- Carries a delivery robot's two tray columns and roofs the slot through which its lidar looks.
- Datum: plate's middle, x forward.
- Below, M6-threaded posts: (124, ±50), (58, ±185), (−190, ±70).
- Columns on top, with M5 threads in their ends: (±217, ±46), (±233.5, ±18). Their steadying brackets have 5.5 mm holes at (±180, ±28).
- Cover above, inside 485 × 467 mm; its M3 screws: (35, ±178), (−95, ±178), (113, ±100), (−173, ±100).
- Slot liner below, hung on 3.9 mm screws from above: (108, ±75), (−130, ±195).
- Cables: grommet for a 30 mm hole at (90, 0); M4 clip screw at (135, 12).
- Hands must reach plugs below, on both sides of the middle.
- Load: 45 N m from either column, when the top tray, 698 mm up, is pushed.
- 800 a year.

The front column's first screws lie 93 mm ahead of the nearest posts, so stiffness sets the thickness. Taking a strip 200 mm wide in 5 mm steel, 45 N m gives 54 MPa and leans the column by 0.01 rad, about 7 mm at the top tray. A 3 mm plate would lean over 30 mm.

The column screws come from below and are countersunk, to keep the slot's roof flat. An M5 countersink is 2.85 mm deep, which leaves 2.15 mm of straight hole. The plate also gives M5, M4 and M3 screws enough thread without nuts.

It is laser cut from S235 to 482 × 464 mm, following the cover with a small gap. Two windows with 12 mm corners let hands through, and a 60 mm bridge between them ties front to rear. Threads and countersinks are made in a jig. Black powder coating keeps the lidar's stray light down.

The part in CadQuery (millimetres):

```python
"""Deck plate."""

import cadquery as cq

CLEAR = {2: 2.4, 3: 3.4, 4: 4.5, 5: 5.5, 6: 6.6}
SUNK = {3: 6.8, 4: 9, 5: 11.2, 6: 13.5}  # countersinks for ISO 10642
PLATE_T = 5  # thickness
HALF_LENGTH = 246
HALF_WIDTH = 237
CORNER_X, CORNER_Y, CORNER_R = 103, 95, 136
LINER_SCREWS = [(108, 75), (-130, 195)]
SERVICE_X = -30
SERVICE = (270, 340)
SERVICE_LEDGE = 16
PILLAR_PITCH = (130, 200)
SERVICE_WINDOW, SERVICE_WINDOW_R = [(-165, 30), (92, 30), (92, 135), (74, 170), (-165, 170)], 12  # in deck plate and liner, on each side
COLUMN_X = 211
RIB_Y = 28
PORTS = [(6, 46), (22.5, 18)]
FOOT_SCREW_X = 180
DECK_PLATE_INSET = 5
UPPER_POSTS = [(124, 50), (58, 185), (-190, 70)]  # none within the lidar's view
GROMMET_HOLE = 30
DECK_GROMMET = (90, 0)
DECK_CLIP_X = 135
HARNESS_D = 8
CLIP_REACH = 8
SIDES = (1, -1)


def both_sides(points):
    return [(x, side * y) for x, y in points for side in SIDES]


def grid(size, at=(0, 0)):
    return [(at[0] + i * size[0] / 2, at[1] + j * size[1] / 2) for i in SIDES for j in SIDES]


def bow_radius(reach, along, across):
    """Radius of the arc that stands out to reach and runs into two corner arcs."""
    rise = reach - across
    return (along ** 2 + rise ** 2 - CORNER_R ** 2) / (2 * (rise - CORNER_R))


SIDE_R = bow_radius(HALF_WIDTH, CORNER_X, CORNER_Y)
END_R = bow_radius(HALF_LENGTH, CORNER_Y, CORNER_X)


def plan(inset=0.0):
    """The base's outline, moved inward by inset."""
    centre = cq.Vector(CORNER_X, CORNER_Y)
    to_end = (centre - cq.Vector(HALF_LENGTH - END_R, 0)).normalized()
    to_side = (centre - cq.Vector(0, HALF_WIDTH - SIDE_R)).normalized()
    a, m, b = (centre + way * (CORNER_R - inset) for way in (to_end, (to_end + to_side).normalized(), to_side))
    return (
        cq.Workplane("XY")
        .moveTo(a.x, -a.y)
        .threePointArc((HALF_LENGTH - inset, 0), (a.x, a.y))
        .threePointArc((m.x, m.y), (b.x, b.y))
        .threePointArc((0, HALF_WIDTH - inset), (-b.x, b.y))
        .threePointArc((-m.x, m.y), (-a.x, a.y))
        .threePointArc((inset - HALF_LENGTH, 0), (-a.x, -a.y))
        .threePointArc((-m.x, -m.y), (-b.x, -b.y))
        .threePointArc((0, inset - HALF_WIDTH), (b.x, -b.y))
        .threePointArc((m.x, -m.y), (a.x, -a.y))
        .close()
    )


LID_SCREWS = grid((PILLAR_PITCH[0], SERVICE[1] + SERVICE_LEDGE)) + grid((SERVICE[0] + SERVICE_LEDGE, PILLAR_PITCH[1]))
PILLARS = [(SERVICE_X + x, y) for x, y in LID_SCREWS]

DECK_CLIP_SCREW = DECK_CLIP_X, HARNESS_D / 2 + CLIP_REACH
FOOT_SCREWS = grid((2 * FOOT_SCREW_X, 2 * RIB_Y))
PORT_SCREWS = [(end * (COLUMN_X + x), y) for end in SIDES for x, y in both_sides(PORTS)]

window_outline = (
    cq.Sketch()
    .polygon(SERVICE_WINDOW + SERVICE_WINDOW[:1])
    .vertices()
    .fillet(SERVICE_WINDOW_R)
)
service_window = cq.Workplane("XY").placeSketch(window_outline).extrude(PLATE_T)

# tapped holes are at their major diameter
plate = (
    plan(DECK_PLATE_INSET)
    .pushPoints(both_sides(UPPER_POSTS)).circle(CLEAR[6] / 2)
    .pushPoints(both_sides(LINER_SCREWS)).circle(5 / 2)
    .pushPoints([DECK_GROMMET]).circle(GROMMET_HOLE / 2)
    .pushPoints(FOOT_SCREWS).circle(5 / 2)
    .pushPoints([DECK_CLIP_SCREW]).circle(4 / 2)
    .pushPoints(PILLARS).circle(3 / 2)
    .extrude(PLATE_T)
    .cut(service_window)
    .cut(service_window.mirror("XZ"))
    .faces("<Z").workplane(origin=(0, 0, 0))
    .pushPoints(PORT_SCREWS)
    .cskHole(CLEAR[5], SUNK[5], 90)
)

result = plate
```
